A walker has an upright plate against which patients press their knees, and each of its outer edges needs steadying from the frame. The piece starts on the inner face of a steel side plate, which is coated together with the frame. From that starting point, the knee plate's tab has a 6.6 mm hole 187 mm ahead and 100 mm higher; the tab's outer face is parallel to the side plate and 57.9 mm further inward. The knee plate must come off for service. Of a 400 N knee push, about 100 N runs along this piece. Patients' legs pass close by, and 40 are needed a year.

Two parallel faces 57.9 mm apart, 212 mm from point to point, call for a strip with a joggle. It is laser-cut from 3.04 mm mild steel, 22 mm wide, with two opposite bends of 18° at 5 mm inside radius. Flat ends then lie on both faces, and nothing needs machining.

The foot is welded to the side plate, since that joint never opens. The head has a single 6.6 mm hole for an M6 bolt, which frees the knee plate.

The offset governs the thickness. 100 N acting 54.9 mm out of line bends the strip with 5.5 N m at worst; over 22 × 3.04²/6 = 33.9 mm³, or 33.6 with the edges rounded, that is 163 MPa, below the steel's 235. Half the thickness would give four times the stress and fail. The strip lies flat against the leg space, so it takes little room there. Left square, its long edges would stay sharp from the laser, right beside patients' legs. They and the strip's four corners are therefore rounded to 0.5 mm on the flat blank, before it is bent, welded and coated.

The model, in CadQuery:

```python
"""Stay. The origin is the starting point on the side plate, but in the middle of the sheet, 1.52 off the plate's face.

x runs from there towards the tab's hole, as seen from the side, y inward from the side plate and z across the strip.
"""

import cadquery as cq
from math import atan2, dist, tan

SHEET = 3.04
THICK_PLATE = 6.35
CLEAR = {3: 3.4, 4: 4.5, 5: 5.5, 6: 6.6, 8: 9}
RAIL_W = 25.4
RAIL_X = 260
RAIL_IN = RAIL_X - RAIL_W / 2
DRIVE_PLATE_T = THICK_PLATE
KNEE_X = 180
KNEE_T = SHEET
STAY_W, STAY_T, STAY_FOOT, STAY_HEAD = 22, SHEET, (-45, 212), (-232, 312)

STAY_RUN = dist(STAY_FOOT, STAY_HEAD)
STAY_STEP = RAIL_IN - DRIVE_PLATE_T - STAY_T - KNEE_X - KNEE_T
STAY_PATH = [(-10, 0), (18, 0), (STAY_RUN - 26, STAY_STEP), (STAY_RUN + 10, STAY_STEP)]
STAY_BEND_R = 5
STAY_EDGE_R = 0.5  # patients' legs pass close by

# The sheet's two sides, with sharp corners where it bends
(x0, y0), (x1, y1), (x2, y2), (x3, y3) = STAY_PATH
half = STAY_T / 2
miter = half * tan(atan2(y2 - y1, x2 - x1) / 2)
upper = [(x0, y0 + half), (x1 - miter, y1 + half), (x2 - miter, y2 + half), (x3, y3 + half)]
lower = [(x0, y0 - half), (x1 + miter, y1 - half), (x2 + miter, y2 - half), (x3, y3 - half)]


def corner(point):
    return cq.selectors.NearestToPointSelector((*point, 0))


stay = (
    cq.Workplane("XY")
    .polyline(upper + lower[::-1])
    .close()
    .extrude(STAY_W / 2, both=True)
    .edges(corner(upper[1]) + corner(lower[2]))
    .fillet(STAY_BEND_R)
    .edges(corner(lower[1]) + corner(upper[2]))
    .fillet(STAY_BEND_R + STAY_T)
    .faces("|Z")
    .edges()
    .fillet(STAY_EDGE_R)
)

hole = (
    cq.Workplane("XZ", origin=(STAY_RUN, STAY_STEP + STAY_T, 0))
    .circle(CLEAR[6] / 2)
    .extrude(2 * STAY_T)
)

result = stay.cut(hole)
```
